This part joins a vacuum pump to its flange motor and keeps their shafts in line. x runs from the pump's joint face toward the motor.

- Pump, x = 0: spigot Ø69.88, 4 high; three M8 threads at radius 47, at 90° (top), 210° and 330°.
- Motor, x = 130: IEC B14 face Ø160, spigot Ø110, four M8 on Ø130 at 45°. It goes on last and is tightened from the side.
- Coupling: Ø65, x = 15 to 105; the pump's half is already fitted.
- An oil cooler coils round the outside from radius 92, and slides aside for the motor's assembly. Its flat foot sits 89 behind the shaft, with two M6 screws at x = 112, 8 above and below the axis.
- Oil pipe bolt, parallel to the shaft, 67 in front and 3 above: head 14 across flats, drawn back to x = 28.
- Loads: 33 N m at starting; the 23 kg motor, 302 long, hangs from it during lifting.
- 3,000 yearly.

Both ends are closed once the motor is on, so the sides must open. Four windows, 35 × 58, stand at the motor's fastening angles. The nuts seat 33 behind the motor's face, at the windows' edge, where a spanner reaches them.

A356 is gravity die cast; 3,000 a year pay for the die. The inside widens to Ø150, more than either mouth, so a sand core forms it together with the windows.

- **Registers:** Ø70 and Ø110, bored in one holding so that the shafts line up. The Ø70 also passes over the Ø65 coupling.
- **Pump screws:** they go in through the Ø110 bore, as their Ø15 seats reach radius 47 + 7.5 = 54.5.
- **Lifting:** with the motor's weight taken at half its length, 226 N × 0.281 m = 63 N m. The top screw then carries 63 / 0.0705 = 890 N, little for an M8.
- **Niche:** its floor is 57 from the shaft and it runs to x = 31, so the pipe bolt can draw back.
- **Pad:** a raised pad with two M6 threads carries the cooler's foot.

The model, in CadQuery:

```python
"""Coupling housing."""

import cadquery as cq
from math import cos, radians, sin, tan

DRAFT, CAST_R = 1, 3
DIE_STOCK = 1.5
CLEAR = {4: 4.5, 5: 5.5, 6: 6.6, 8: 9}
CYL_L = 156
CYL_END = CYL_L / 2
END_CHAMFER = 1
SPIGOT_D = 70
POST_L = 39
FEED_H = 3
POST_R = 47
POST_ANGLES = (90, 210, 330)
LANTERN_X, LANTERN_L, LANTERN_WALL, LANTERN_BASE = CYL_END + POST_L, 130, 5, 10
WINDOW_FROM, WINDOW_TO, WINDOW_W, LANTERN_NECK_R, LANTERN_NECK_L = 61, 96, 58, 56, 6
LANTERN_RIM = 10
SCREW_SEAT_D = 15
NUT_SEAT_X = 97
NUT_SEAT_D = 56
NUT_SEAT_R = 46
NICHE_W, NICHE_FLOOR, NICHE_TO = 24, 57, 31  # behind the cooler's first loop: the banjo's bolt draws back into it
BAND_X, BAND_STEP = 99, 1.5  # the raised band at the motor's end
B14_D = 160
B14_CIRCLE = 130
B14_ANGLES = (45, 135, 225, 315)
B14_SPIGOT = 110
SADDLE_Y = 89
SADDLE_W = 30
SADDLE_FOOT_X = 229
SADDLE_PAD_L = 14
SADDLE_SCREW = 8
SIDES = (1, -1)


def polar(r, angle):
    return r * cos(radians(angle)), r * sin(radians(angle))


def about_shaft(shape, angle):
    return shape.rotate((0, 0, 0), (1, 0, 0), angle)


def drill(x, points, d, depth):
    """Round tools along the shaft, from x."""
    return cq.Workplane("YZ", origin=(x, 0, 0)).pushPoints(points).circle(d / 2).extrude(depth)


def pad(plane, at, size, r, amount, draft=0):
    """A rectangle with round corners, raised from a plane."""
    outline = cq.Sketch().rect(*size).vertices().fillet(r)
    return cq.Workplane(plane, origin=at).placeSketch(outline).extrude(amount, taper=draft)


def cast_on(piece, feature, r=2, cut=False):
    """Adds a feature to the piece, or takes it away, and fillets the edges where the two meet."""
    old = cq.Compound.makeCompound(piece.edges().vals() + feature.edges().vals())
    joined = piece.cut(feature) if cut else piece.union(feature)

    def is_new(edge):
        return cq.Vertex.makeVertex(*edge.positionAt(0.4).toTuple()).distance(old) > 0.01

    return joined.edges().filter(is_new).fillet(r)


def turned(profile, rounds=()):
    """Revolves (length, radius) corners about X; rounds are (corner's number, radius)."""
    corners = [cq.Vector(x, r, 0) for x, r in profile]
    section = cq.Sketch().face(cq.Wire.makePolygon(corners, close=True))
    for k, r in rounds:
        section = section.vertices(cq.selectors.NearestToPointSelector((*profile[k], 0))).fillet(r).reset()
    return cq.Workplane("XY").placeSketch(section).revolve(360, (0, 0, 0), (1, 0, 0))


def sector(x, radii, angles, amount, r):
    (inner, outer), (start, end) = radii, angles
    middle = (start + end) / 2
    return (
        cq.Workplane("YZ", origin=(x, 0, 0))
        .moveTo(*polar(inner, start))
        .lineTo(*polar(outer, start))
        .threePointArc(polar(outer, middle), polar(outer, end))
        .lineTo(*polar(inner, end))
        .threePointArc(polar(inner, middle), polar(inner, start))
        .close()
        .extrude(amount)
        .edges("|X")
        .fillet(r)
    )


SADDLE_PAD_X = SADDLE_FOOT_X - LANTERN_X
SADDLE_THREADS = [(0, side * SADDLE_SCREW) for side in SIDES]
SADDLE_THREAD_L = SADDLE_Y - B14_D / 2 + LANTERN_WALL + 2


def banjo_niche(wall=0):
    """The niche, or the room that it takes with its wall."""
    size = (2 * (NICHE_TO + wall), NICHE_W + 2 * wall)
    niche = pad("XZ", (0, wall - NICHE_FLOOR, FEED_H), size, 2 * CAST_R + wall, B14_D / 4, -2 * DRAFT)
    return niche.edges(">Y").fillet(CAST_R + wall)


def lantern_casting():
    """The outside as cast, in a die that parts on the upright plane through the shaft."""
    outer, near, far = B14_D / 2, -DIE_STOCK, LANTERN_L + DIE_STOCK
    rise = (outer + 5) * tan(radians(2 * DRAFT))
    hood = sector(-9, (40, outer + 2), (22, 158), WINDOW_TO, 5)
    bell = turned(
        [(-15, 0), (-15, LANTERN_NECK_R), (LANTERN_NECK_L, LANTERN_NECK_R), (LANTERN_NECK_L + 1, outer - 10),
         (13, outer - 2), (BAND_X - 1, outer - BAND_STEP), (BAND_X, outer), (far + 9, outer), (far + 9, 0)],
        [(2, 2), (3, CAST_R), (4, 6), (5, BAND_STEP), (6, 1)],
    )
    bell = about_shaft(bell, -90)
    # run-out of the hood into the bell
    run_out = turned(
        [(WINDOW_FROM - 10, outer + 4), (WINDOW_FROM + 10, outer - 8), (far, outer - 8), (far, outer + 4)]
    ).cut(bell)
    saddle_pad = pad("XZ", (SADDLE_PAD_X, SADDLE_Y + DIE_STOCK, 0), (SADDLE_PAD_L, SADDLE_W), CAST_R,
                     SADDLE_THREAD_L, -2 * DRAFT)
    die = (
        cq.Workplane("XY", origin=(0, 0, -B14_D))
        .polyline([(near - rise, 0), (near, -outer - 5), (far, -outer - 5),
                   (far + rise, 0), (far, outer + 5), (near, outer + 5)])
        .close()
        .extrude(2 * B14_D)
    )
    casting = cast_on(bell, hood, 1.5).cut(run_out).cut(banjo_niche()).intersect(die)
    return cast_on(casting, saddle_pad)


def lantern_core(prints=5):
    # The room inside with the four windows, less the lugs for the motor's studs and the banjo's niche
    inner, floor, rim = B14_D / 2 - LANTERN_WALL, LANTERN_BASE + DIE_STOCK, LANTERN_L - LANTERN_RIM
    small, large = SPIGOT_D / 2 - 2, B14_SPIGOT / 2 - 2
    window = pad("XZ", ((WINDOW_FROM + WINDOW_TO) / 2, B14_D / 2 + 5, 0), (WINDOW_TO - WINDOW_FROM, WINDOW_W), 4, 30)
    lug = pad("ZY", (LANTERN_L, B14_CIRCLE / 2 + 6, 0), (19, 32), 8, LANTERN_L + 5 - WINDOW_TO, DRAFT)
    lug = lug.edges("<X").fillet(CAST_R)
    under_hood = sector(LANTERN_WALL, (POST_R + 11, inner + 1), (29, 151), WINDOW_FROM - 3 * LANTERN_WALL, 6)
    under_hood = under_hood.faces("|X").edges().fillet(CAST_R)
    core = turned(
        [(-prints, 0), (-prints, small), (floor, small), (floor, 65), (17, inner - 2), (rim, inner), (rim, large),
         (LANTERN_L + prints, large), (LANTERN_L + prints, 0)],
        [(3, 4), (4, 4), (5, CAST_R)],
    ).union(under_hood)
    for a in B14_ANGLES:
        core = cast_on(core, about_shaft(lug, a), cut=True)
    core = cast_on(core, banjo_niche(LANTERN_WALL), cut=True)
    for a in B14_ANGLES:
        core = core.union(about_shaft(window, a))
    return core


housing = (
    lantern_casting()
    .cut(lantern_core())
    .cut(drill(0, [(0, 0)], 2 * B14_D, -9))
    .cut(drill(LANTERN_L, [(0, 0)], 2 * B14_D, 9))
)
housing = housing.faces(">X").edges(cq.selectors.RadiusNthSelector(-1)).chamfer(END_CHAMFER)

# registers of end plate and motor, seats of screws, nuts and the cooler's saddle
for at, way, d in ((0, 1, SPIGOT_D), (LANTERN_L, -1, B14_SPIGOT)):
    depth = LANTERN_RIM + 2
    housing = housing.cut(turned([
        (at, 0), (at, d / 2 + END_CHAMFER), (at + way * END_CHAMFER, d / 2), (at + way * depth, d / 2), (at + way * depth, 0),
    ]))
housing = (
    housing
    .cut(drill(LANTERN_BASE, [polar(POST_R, a) for a in POST_ANGLES], SCREW_SEAT_D, 5))
    .cut(drill(NUT_SEAT_X, [polar(NUT_SEAT_R, a) for a in B14_ANGLES], NUT_SEAT_D, -5))
    .cut(drill(0, [polar(POST_R, a) for a in POST_ANGLES], CLEAR[8], LANTERN_BASE))
    .cut(drill(WINDOW_TO, [polar(B14_CIRCLE / 2, a) for a in B14_ANGLES], CLEAR[8], LANTERN_L))
)
saddle = cq.Workplane("XZ", origin=(SADDLE_PAD_X, SADDLE_Y, 0))
housing = housing.cut(saddle.circle(SADDLE_W).extrude(-DIE_STOCK))
housing = housing.cut(saddle.pushPoints(SADDLE_THREADS).circle(6 / 2).extrude(SADDLE_THREAD_L, combine=False))

result = housing
```
